A litter bin rolls out of a vehicle on a telescopic slide at each side, and this part carries one slide on the deck. Distances run outward from the bin's side wall and up from the deck. The slide is 17 mm thick and 610 mm long; its fixed rail has four M6 threads, 80 and 240 mm either side of its middle, 90 mm up. The bin's floor passes 11 mm above the deck, and a frame leg stands 36 mm out near the rear end. The deck is 4 mm thick, with five slotted holes for M6 screws from below, 22 mm inward of the bin's side wall: one at the slide's middle, the others 220 and 290 mm either side of it. Laden and fully out, the bin puts 1.25 kN on each side, centred 365 mm beyond the rear end. 400 a year.

An angle is needed whose foot points inward, because a foot turned outward would hit the leg. The foot then lies under the bin with 11 mm of height, which leaves little room for nuts on top. Steel of 6 mm does without them: it leaves 5 mm under the bin's floor and holds an M6 thread one diameter deep, and the screws come up through the deck.

S235 is cut by laser, bent once and tapped. The upright is 110 mm high, with four clearance holes for the slide. Five screws hold the foot. With the bin out, 1.25 kN × 365 mm = 456 Nm tries to lift the front end; two of the screws sit near that end, and the foremost has about 370 N of lift to hold. The slide pulls up 30 mm outside the screws, and the foot pries on its inner edge 20 mm inside them, so that screw sees up to 370 N × 50 / 20 = 925 N, still little for an M6.

The model, in CadQuery:

```python
"""Bin rail. x runs outward from the vehicle's middle, with the bin's side wall at 384; y runs along the slide from its middle; z runs up from the road, with the deck's top at 510."""

import cadquery as cq

CLEAR = {3: 3.4, 4: 4.5, 5: 5.5, 6: 6.6, 8: 9, 10: 11, 12: 13.5, 14: 16}  # clearance holes
DECK = 510
CHEEK = 6
BIN_HALF = 384
SLIDE_W = 17
SLIDE_L = 610
SLIDE_Z = 600
SLIDE_SCREWS = [(u, 0) for u in (-240, -80, 80, 240)]
BIN_RAIL_SCREWS = [(362, v) for v in (-290, -220, 0, 220, 290)]

web = BIN_HALF + SLIDE_W + CHEEK / 2
inner, outer = web - CHEEK / 2, web + CHEEK / 2
foot = BIN_RAIL_SCREWS[0][0] - 20
top = SLIDE_Z + 20

# The folded sheet, with inside radius CHEEK
part = (
    cq.Workplane("XZ")
    .polyline([
        (foot, DECK),
        (outer, DECK),
        (outer, top),
        (inner, top),
        (inner, DECK + CHEEK),
        (foot, DECK + CHEEK),
    ])
    .close()
    .extrude(SLIDE_L / 2, both=True)
    .edges(cq.selectors.NearestToPointSelector((inner, 0, DECK + CHEEK)))
    .fillet(CHEEK)
    .edges("|Y and >X and <Z")
    .fillet(2 * CHEEK)
)

# Screw holes to the deck
part = part.cut(
    cq.Workplane("XY", origin=(0, 0, DECK))
    .pushPoints(BIN_RAIL_SCREWS)
    .circle(6 / 2)
    .extrude(CHEEK)
)

# Screw holes to the slide
part = part.cut(
    cq.Workplane("YZ", origin=(web - CHEEK, 0, SLIDE_Z))
    .pushPoints(SLIDE_SCREWS)
    .circle(CLEAR[6] / 2)
    .extrude(2 * CHEEK)
)

result = part
```
